When a switch is padlocked at OFF, this part keeps its handle from turning. It slides in the handle, parallel to the shaft and 18 mm from it. Heights are in mm from the cover's face.

- A hasp rests on its upper end at 43.1. Lifted, it pushes the part down by up to 10.7.
- A steel plate that turns with the handle guides it, from 6 down to 1, in an 8.4 hole.
- The fixed plate lies from -7.6 to -11.6, with a 9 mm hole that is in line only at OFF. In all other positions the part must ride over this plate without touching.
- The driver on the shaft lies from -12.9 to -17.9, also with a 9 mm hole. The part must enter it when locked.
- A spring, 8.9 inside, stands on the turning plate and lifts the part again.
- Someone may pull the locked handle with 300 N at 154 mm from the shaft.

A pull on the locked handle becomes 300 x 154 / 18 = 2.6 kN at this radius. If the driver took no share, the bolt would bend over the 8.6 mm between turning and fixed plate: 22 Nm on an 8 mm pin, about 440 MPa. Mild steel would yield, so it is 42CrMo4, used as sold.

Diameter 8 fits the guide and passes inside the spring. A head 12 wide and 2 thick holds the spring's upper end and takes the hasp.

The shank is 48 long. At rest its tip is then at -6.9, 0.7 above the fixed plate. With the hasp fully lifted it reaches -17.6, which is 4.7 into the driver. A longer shank would lock deeper but would soon rub on the plate.

It is turned and parted from bar, with a 0.4 mm chamfer at the tip to find the holes.

CAD program (FreeCAD, mm):

```python
"""Lock bolt. Its tip rides over the fixed plate; at OFF the hasp pushes it through that plate into the driver.
z = 0 is the underside of the head, which at rest is 41.1 above the cover's face."""

import FreeCAD as App
import Part
from FreeCAD import Vector

LOCK_D = 8
LOCK_L = 48
LOCK_HEAD_D = 12
LOCK_HEAD_T = 2
LOCK_CHAMFER = 0.4

tip = Part.makeCone(LOCK_D / 2 - LOCK_CHAMFER, LOCK_D / 2, LOCK_CHAMFER, Vector(0, 0, -LOCK_L))
shank = Part.makeCylinder(LOCK_D / 2, LOCK_L - LOCK_CHAMFER, Vector(0, 0, -LOCK_L + LOCK_CHAMFER))
head = Part.makeCylinder(LOCK_HEAD_D / 2, LOCK_HEAD_T)
bolt = shank.multiFuse([tip, head]).removeSplitter()

result = bolt
Part.show(result)
```
